The top of a vertical furnace heater needs insulation. The heater is a steel shell, 520.4 mm inside, lined with stacked fibre rings of 520 mm outside and 392 mm inside diameter. Your part closes the upper end of that lining and rests on the top ring. Take the top ring's upper face as datum.

The domed end of the quartz process tube comes up to 11 mm below the datum and must not be touched. A thin sheet lid will lie on your part, and its underside may be at most 100 mm above the datum.

Coils inside the lining reach 1,100 °C, and the tube is baked out at 900 °C and works at up to 1,000 °C. The side lining is 64 mm thick and its shell is water-cooled; the lid has no cooling. Leads and thermocouples all pass through the side. The part carries only the lid, 2.6 kg. Plan for 150 a year.

This part holds heat in and carries almost nothing, so it is a plain disc of ceramic fibre, sawn from a vacuum-formed round. Fibre stands the coils' heat, and is easily sawn and sanded. Its dust may cause cancer when breathed in, so both are done under extraction and with a dust mask on.

The disc is 520 mm in diameter, like the rings. That leaves 0.2 mm all round in the shell, and 64 mm of width to rest on the top ring. A saw does not keep so close a gap, so the edge is sanded until the disc slips into its shell. Its underside is flat, so it stays 11 mm above the quartz dome.

It is 88 mm thick, against 64 mm at the sides, because no water cools the lid above it. Taking 0.2 W/mK for the fibre and 900 K across it, with the tube at 1,000 °C, the open 0.121 m² loses about 0.2 x 0.121 x 900 / 0.088 = 250 W. That is an estimate, to be tested.

There are no holes, since all leads leave through the side. A hole here would let heat straight up to the lid.

CAD program (OpenSCAD, mm):

```openscad
// Lining plug.

$fn = 360;

LINING_D = 520;
PLUG_HIGH = 88;

cylinder(d = LINING_D, h = PLUG_HIGH);
```
